- The tilting hand of a welding robot: it swings ±128° round the wrist and carries the tool drive.
- Datum: wrist centre; tilt axis along y (left), tool along x.
- Right: tilt reducer, face y −92, spigot 166 × 26, twelve M8 on 188. Four M5 screws on the same circle, put in from the wrist's side, hold a dome over it.
- Left, on the tilt axis: bearing 110 × 13 from y 73 to 86; shaft seal 100 × 9 inside it.
- Two meshing gears, 110 across, y 89 to 105, on the tilt axis and at x 106. A cover closes them at y 108.
- At x 106 a bearing cartridge, 60 across, from y 36 to 85; beside it a bevel pair needing a 55 bore.
- Front: tool reducer, face x 160, flange 164 across, spigot 136 × 17, twelve M6 on 150.
- The wrist's front fills a 66 radius about the tilt axis, y −62 to 58.
- Behind it is the wrist's neck, round the forearm axis: radius 40 at x −30, 52 at x −150, 62 from x −166 to −203.
- Peak torques: 3,060 N·m about tilt and forearm axes, 1,500 about the tool's.
- 600 a year.

Gripping the wrist from both sides lets the forearm-axis torque pass as a pair of forces about 180 mm apart, instead of bending one bearing. The housing is therefore a fork: a ring for the tilt reducer, a cheek for the gears, and a bell in front for the tool reducer.

A strap joins ring and bell. Between ring and cheek runs a round bridge that doubles as the bevel gears' tube. It is 74 mm across at its ends and 70 at its waist, where the 55 mm bore leaves a 7.5 mm wall. Its near side lies at least 106 − 37 = 69 mm from the tilt axis, 3 mm clear of the wrist's front.

The gear rooms are bored to 116 mm, which leaves 3 mm round each gear. The rear room runs from y 86 to 108. The front room reaches x 106 + 58 = 164, and from x 160 on the 170 mm recess for the tool reducer's flange reaches y 85: with its floor at y 86 too, only 86 − 85 = 1 mm of iron would part the grease from the open, too little for a machined casting. The front room's floor therefore lies at y 88, and the cartridge's seat opens there; that leaves 88 − 85 = 3 mm of wall, and 89 − 88 = 1 mm behind the gear.

Ductile iron takes reversing loads in such thin sections. Sand cores form the hollows; the cheeks are milled and the tool reducer's seat is turned.

CAD program (build123d, mm):

```python
"""Tilt housing."""

import math
from collections import namedtuple
from functools import cache
from types import SimpleNamespace as Sizes
from build123d import *

Holes = namedtuple("Holes", "name side level spots d depth kind sink", defaults=("drilled", None))  # sink: counterbore (d, depth)
Bore = namedtuple("Bore", "name side level spots d depth cored floor fit", defaults=(0, None, True))  # cored: d before; floor: d left open in it
Land = namedtuple("Land", "name side level spots d inner over", defaults=(0, 4))  # a faced ring
Flat = namedtuple("Flat", "name side level spots size over", defaults=(4,))  # a faced pad


def polar(radius, angle, centre=(0, 0)):
    return (centre[0] + radius * math.cos(math.radians(angle)), centre[1] + radius * math.sin(math.radians(angle)))


def bolt_circle(d, count, first=0, centre=(0, 0)):
    return [polar(d / 2, first + 360 * k / count, centre) for k in range(count)]


def both_sides(half):
    return half + [(p[0], -p[1], *p[2:]) for p in reversed(half)]


MID = [(0, 0)]
STOCK = 3
DRAFT = 1
LEAD_IN = 0.8
FLAT_CORNER = 10
BEARING_GRIP, K6, N7 = 0.006, 0.006, 0.02  # a k5 journal is so much over size; a bearing's seat and a cartridge's seat so much under
PITCH = {3: 0.5, 4: 0.7, 5: 0.8, 6: 1, 8: 1.25, 10: 1.5, 12: 1.75, 16: 2, 20: 2.5}
CLEAR = {3: 3.4, 4: 4.5, 5: 5.5, 6: 6.6, 8: 9, 10: 11, 12: 13.5, 16: 17.5, 20: 22}
SPLINE = Sizes(module=0.5, teeth={15: 27, 30: 57, 40: 77}, angle=25, shift=0.3, tip=0.2, root=2.45, minor=2, neck=2.6, run_out=10,
               play=0.04, quenched_play=0.07)
BEARINGS = {"3002": (15, 32, 13), "3805": (25, 37, 10), "6002": (15, 32, 9), "6805": (25, 37, 7), "6008": (40, 68, 15), "6010": (50, 80, 16),
            "6817": (85, 110, 13)}
DOWEL = Sizes(d=8, length=16, deep=9, over=0.02)  # ISO 8734


def dowel_holes(side, level, spots):
    return Holes("dowels", side, level, spots, DOWEL.d, DOWEL.deep, "reamed")


def zero_seat(axis, side, level, spot, depth=10):
    """One of an axis's two mastering holes: at zero, a gauge's two pins enter it and its fellow on the next link."""
    return Holes(f"J{axis} zero", side, level, [spot], 6, depth, "gauged")


TRUNNION_SEAL = (85, 100, 9)
Gear = namedtuple("Gear", "module teeth face bore section backlash", defaults=[0.07])  # backlash: what each gear of a pair is thinned by


def spline_bore(d, far, near):
    """The chamfered bore of a hub that is to be broached."""
    r = (d - SPLINE.minor) / 2
    return [(r + LEAD_IN, far), (r, far - LEAD_IN), (r, near + LEAD_IN), (r + LEAD_IN, near)]


def hub_gear(teeth, spline, hub, shoulder, length, rest):
    """A module 2 wheel, 16 wide, with a bearing journal on its hub; rest: the section from the hub's end round to the plain face."""
    tip, h = teeth + 2, (hub + BEARING_GRIP) / 2
    return Gear(2, teeth, (0, 16), spline, [(tip, 0), (tip, 16), (h + 1.8, 16), (h + 1.8, shoulder), (h, shoulder), (h, length - 0.6), (h - 0.6, length), *rest])


CHEEK_GEAR = hub_gear(53, 15, 25, 19, 26, [*spline_bore(15, 26, -3), (10.5, -3), (10.5, 0)])
CROSS_AT = (CHEEK_GEAR.module * CHEEK_GEAR.teeth, 0)
WRIST_CASE_BOLTS = bolt_circle(188, 12)
J5_FACE, J6_FACE = -92, 160
CARTRIDGE_D = 60
TRUNNION_BEARING = 73
TRUNNION_SEAL_LEVEL = 63.5
TILT = Sizes(
    right=(J5_FACE - STOCK, -66), ring=208, strap=both_sides([(40, 88), (100, 62, 40), (140, 70), (163, 70)]), strap_face=-88,
    bell=[(0, 100), (32, 100), (36, 108), (84, 140), (84, 163), (0, 163)], left=(61, 108), cheek=140, mark=(34, 44, 6),
    bridge=[(0, -66), (37, -66), (37, -42), (35, -34), (35, 24), (37, 32), (37, 61), (0, 61)],  # waisted where it passes the wrist's nose and neck
    plate=((172, 160), 44, (147, 159)), trunnion_room=92, boss=(20, [(102, -20)], 41),
    pads=[((108, 20), (45, 96), 74), ((30, 14), (124, -77), 75), ((30, 16), (-48, -80), 103)],  # on cheek, strap and ring: size, place, top
    gear_room=116, gear_floor=86, front_floor=88,  # the front room's floor keeps 3 of iron over the J6 flange's recess
    mitre_room=55, reducer_room=[(0, 106), (26, 106), (28, 118), (28, 138.5), (65, 139.5), (65, 164), (0, 164)])
CHEEK_SCREWS = [polar(64, a) for a in (90, 150, 210, 270)] + [polar(64, a, CROSS_AT) for a in (270, 310, 50, 90)]
CHEEK_DOWELS = both_sides([(CROSS_AT[0] / 2, 56)])
DOME_SCREWS = [polar(94, a) for a in (75, 135, 225, 285)]
HAND_CASE_BOLTS = bolt_circle(150, 12, 15)
TILT_CUTS = [
    Land("J5 face", "-Y", J5_FACE, MID, 216, 154),
    Bore("J5 reducer seat", "-Y", J5_FACE, MID, 166, 28, 160, 130),
    Holes("J5 reducer bolts", "-Y", J5_FACE, WRIST_CASE_BOLTS, 8, 17, "tapped"),
    Holes("dome screws", "-Y", J5_FACE, DOME_SCREWS, CLEAR[5], 26, "through"),
    Flat("cover face", "+Y", TILT.left[1], [(CROSS_AT[0] / 2, 0)], (256, 150)),
    Bore("rear gear room", "+Y", TILT.left[1], MID, TILT.gear_room, TILT.left[1] - TILT.gear_floor, TILT.gear_room - 2 * STOCK, 48, False),
    Bore("front gear room", "+Y", TILT.left[1], [CROSS_AT], TILT.gear_room, TILT.left[1] - TILT.front_floor, TILT.gear_room - 2 * STOCK, 48, False),
    Bore("trunnion bearing", "+Y", TILT.gear_floor, MID, BEARINGS["6817"][1] - K6, TILT.gear_floor - TRUNNION_BEARING, TILT.trunnion_room),
    Bore("trunnion seal", "+Y", TRUNNION_BEARING, MID, TRUNNION_SEAL[1], TRUNNION_BEARING - TRUNNION_SEAL_LEVEL, TILT.trunnion_room),
    Bore("cartridge seat", "+Y", TILT.front_floor, [CROSS_AT], CARTRIDGE_D - N7, 52, TILT.mitre_room),
    Holes("cover screws", "+Y", TILT.left[1], CHEEK_SCREWS, 5, 11, "tapped"),
    dowel_holes("+Y", TILT.left[1], CHEEK_DOWELS),
    zero_seat(5, "+Z", TILT.cheek / 2, (0, 73)), zero_seat(6, "-Y", TILT.strap_face - TILT.mark[2], (138, 0)),
    Bore("J6 face", "+X", J6_FACE + 18, MID, 170, 18, 112, fit=False),
    Bore("J6 reducer seat", "+X", J6_FACE, MID, 136, 18, 130),
    Holes("J6 reducer bolts", "+X", J6_FACE, HAND_CASE_BOLTS, 6, 16, "tapped")]
HAND_PORTS = [Holes("J6 grease inlet", "-Z", -TILT.boss[2], TILT.boss[1], 10, 15, "tapped through"),
              Holes("J6 grease outlet", "-Y", TILT.strap_face, [(139, 32)], 10, 14, "tapped")]
HAND_GREASE_WAY = [HAND_PORTS[1]._replace(name="J6 grease way", d=8, depth=42, kind="blind")]
CUT = Mode.SUBTRACT
WAYS = {"+X": (1, 0, 0), "-X": (-1, 0, 0), "+Y": (0, 1, 0), "-Y": (0, -1, 0), "+Z": (0, 0, 1), "-Z": (0, 0, -1)}


def point(axis, level, spot=(0, 0)):
    a, b = spot
    return Vector({"X": (level, a, b), "Y": (a, level, b), "Z": (a, b, level)}[axis[-1]])


def facing(side, level, spot=(0, 0), spin=0):
    """A place on a face: its z points out of that side, its x lies at the angle spin."""
    return Plane(point(side, level, spot), point(side, 0, polar(1, spin)), WAYS[side]).location


def across(axis, level):
    return Plane(facing({"X": "+X", "Y": "-Y", "Z": "+Z"}[axis], level))


def outline(points):
    clockwise = sum(a[0] * b[1] - a[1] * b[0] for a, b in zip(points, points[1:] + points[:1])) < 0
    with BuildSketch() as sketch:
        Polygon(*[p[:2] for p in (points[::-1] if clockwise else points)], align=None)
        for a, b, radius in (p for p in points if len(p) == 3):
            fillet(sketch.vertices().sort_by_distance((a, b, 0))[0], radius)
    return sketch.sketch


def discs(d, spots=MID):
    with BuildSketch() as sketch:
        with Locations(*spots):
            Circle(d / 2)
    return sketch.sketch


def panels(size, spots=MID, radius=0, angle=0):
    with BuildSketch() as sketch:
        with Locations(*spots):
            if radius:
                RectangleRounded(size[0], size[1], radius, rotation=angle)
            else:
                Rectangle(size[0], size[1], rotation=angle)
    return sketch.sketch


def slot(length, width, spot=(0, 0), angle=0):
    with BuildSketch() as sketch:
        with Locations(spot):
            SlotOverall(length, width, rotation=angle)
    return sketch.sketch


def pad(sketch, axis, start, end, mode=Mode.ADD, draft=0):
    """Extrudes a sketch along an axis, from one level to another."""
    extrude(across(axis, start) * sketch, abs(end - start), dir=point(axis, end - start).normalized(), taper=draft, mode=mode)


def turn(section, axis="Z", spot=(0, 0), mode=Mode.ADD):
    """Revolves a section (points or a sketch) about an axis."""
    along, radial = point(axis, 1), point(axis, 0, (0, -1))
    sketch = outline(section) if isinstance(section, list) else section
    revolve(Plane(point(axis, 0, spot), radial, radial.cross(along)) * sketch, Axis(point(axis, 0, spot), along), mode=mode)


def tube(bore, d, start, end):
    return [(bore / 2, start), (d / 2, start), (d / 2, end), (bore / 2, end)]


def tap_drill(d):
    return round(d - PITCH[d] + 0.01, 1)


def machine(cuts):
    """Faces, bores and drills the piece in hand."""
    for cut in cuts:
        axis, out = cut.side[1], int(cut.side[0] + "1")
        if isinstance(cut, Flat):
            pad(panels(cut.size, cut.spots, FLAT_CORNER), axis, cut.level, cut.level + out * cut.over, CUT)
            continue
        r = cut.d / 2
        if isinstance(cut, Land):
            section = tube(cut.inner, cut.d, 0, cut.over)
        elif isinstance(cut, Bore):
            mouth = [(r + LEAD_IN, 0), (r, -LEAD_IN)] if cut.fit else [(r, 0)]
            section = [(0, 0), *mouth, (r, -cut.depth), (0, -cut.depth)]
        else:
            mouth = [(cut.sink[0] / 2, 0), (cut.sink[0] / 2, -cut.sink[1]), (r, -cut.sink[1])] if cut.sink else [(r, 0)]
            floor = [(0, -cut.depth)]
            if cut.kind == "tapped":
                core, deep = tap_drill(cut.d) / 2, cut.depth + 2 * PITCH[cut.d]
                floor = [(core, -cut.depth), (core, -deep), (0, -deep - core * math.tan(math.radians(20)))]
            if cut.kind == "reamed":
                floor = [(r - 0.1, -cut.depth), (r - 0.1, -cut.depth - 1), (0, -cut.depth - 1)]
            if cut.kind == "blind":
                floor = [(0, -cut.depth - r * math.tan(math.radians(31)))]
            section = [(0, 0), *mouth, (r, -cut.depth), *floor]
        tool = turned(section)
        with Locations(*[facing(cut.side, cut.level, spot) for spot in cut.spots]):
            add(tool, mode=CUT)


def turned(section, cuts=()):
    with BuildPart() as piece:
        turn(section)
        machine(cuts)
    return piece.part


def cheek_outline():
    return slot(CROSS_AT[0] + TILT.cheek, TILT.cheek, (CROSS_AT[0] / 2, 0))


@cache
def tilt_casting():
    t = TILT
    with BuildPart() as casting:
        pad(discs(t.ring), "Y", *t.right)
        pad(outline(t.strap), "Y", t.strap_face, t.right[1])
        pad(panels(t.mark, [(138, -8)], 3), "Y", t.strap_face, t.strap_face - t.mark[2])  # zero mark
        turn(t.bridge, "Y", CROSS_AT)
        turn(t.bell, "X")
        pad(panels(t.plate[0], radius=t.plate[1]), "X", *t.plate[2])
        pad(cheek_outline(), "Y", t.left[0], t.left[1] + STOCK)
        pad(discs(*t.boss[:2]), "Z", -30, -t.boss[2], draft=3 * DRAFT)
        for size, at, top in t.pads:
            pad(panels(size, [at], 4), "Z", 55, top, draft=DRAFT)
        pad(discs(160), "Y", t.right[0], t.right[1] + 6, CUT)
        for at, floor in (((0, 0), t.gear_floor), (CROSS_AT, t.front_floor)):
            pad(discs(t.gear_room - 2 * STOCK, [at]), "Y", floor + STOCK, t.left[1] + STOCK, CUT)
        pad(discs(t.trunnion_room), "Y", *t.left, CUT)
        pad(discs(t.mitre_room, [CROSS_AT]), "Y", -28, t.left[1], CUT)
        turn(t.reducer_room, "X", mode=CUT)
    return casting.part


with BuildPart() as housing:
    add(tilt_casting())
    machine(TILT_CUTS + HAND_PORTS + HAND_GREASE_WAY)

result = housing.part
```
